A cartridge press pushes its two end blocks apart, and the flat back plate that joins them bows. Two equal bars, one along each edge, are to stiffen it. Datum: front face of the plate, middle of its length.

- Plate: aluminium, 110 x 8 mm, 418 long; M4 clearance holes 49 mm either side of its centreline, at ±55, ±135 and ±195 mm along it.
- Thrust at stall 2,000 N, acting 41 mm in front of the plate, on blocks whose middles are 400 mm apart.
- Bow at stall under 1 mm, even if the screwed joints slip.
- A slider between the bars reaches 44 mm from the plate's centreline.
- One bar also carries an optical switch on its inner face, 9 mm in front of the plate, 153 mm above the middle, M3 screws 17 mm apart. Its lead must pass outward.
- 400 bars a year.

By itself the plate has 4,693 mm⁴ and bows 2,000 x 45 x 400² / (8 x 69,000 x 4,693) = 5.6 mm. Depth is what it lacks.

Each bar is 8 mm wide and stands 30 mm forward. While the screws grip, plate and bars act as a channel of about 153,000 mm⁴, and the bow is 0.15 mm. If the joints slip, the parts bend separately with 40,700 mm⁴ and bow about 0.6 mm, still within the limit.

Flat bar of 8 x 30 mm in 6061-T6 is a stock size, so the bar is only sawn to 414 mm, drilled and tapped. Six M4 threads, 10 mm deep, lie in the back edge. The inner face clears the slider by 1 mm.

Both bars get the switch's two 3.4 mm holes and an 11 mm hole for its lead. One piece then fits either side.

The part in OpenSCAD (millimetres):

```openscad
// Side bar.

$fn = 96;
eps = 0.01;

PITCH = 0.7;  // M4, ISO metric coarse
CLEAR = 3.4;  // M3, ISO 273 medium
DRILL_POINT = 0.3;
DOSE_RANGE = [-10, 116];
SENSOR_SCREWS = both(17);
LEAD_HOLE = 11;
SPINE_Y = 41;
SPINE_W = [96, 514];
BAR_W = 8;
BAR_H = 30;
BAR_L = 414;
BAR_MIDDLE = (SPINE_W[0] + SPINE_W[1]) / 2;
BAR_SCREWS = concat(both(390), both(270), both(110));
PUSHER_W = 448;
DOSE_SENSOR_Y = 32;
DOSE_LEAD_W = 488;
DOSE_HOME = PUSHER_W - DOSE_RANGE[0];

function both(width) = [-width / 2, width / 2];

// Through the bar's width, along x
module bore(d) {
    rotate([0, 90, 0])
        cylinder(d = d, h = BAR_W + 2 * eps, center = true);
}

// Blind thread, down from z = 0, with its pointed tap drill
module tapped(m, pitch, depth) {
    drill = m - pitch;
    drilled = depth + 2 * pitch;
    rotate_extrude()
        polygon([
            [0, -drilled - DRILL_POINT * drill],
            [drill / 2, -drilled],
            [drill / 2, -depth],
            [m / 2, -depth],
            [m / 2, eps],
            [0, eps]
        ]);
}

difference() {
    translate([-BAR_W / 2, -BAR_H, -BAR_L / 2])
        cube([BAR_W, BAR_H, BAR_L]);

    for (w = BAR_SCREWS)
        translate([0, 0, w])
            rotate([-90, 0, 0])
                tapped(4, PITCH, 10);

    // for the home switch and its lead
    translate([0, DOSE_SENSOR_Y - SPINE_Y, -BAR_MIDDLE]) {
        for (w = SENSOR_SCREWS)
            translate([0, 0, DOSE_HOME + w])
                bore(CLEAR);
        translate([0, 0, DOSE_LEAD_W])
            bore(LEAD_HOLE);
    }
}
```
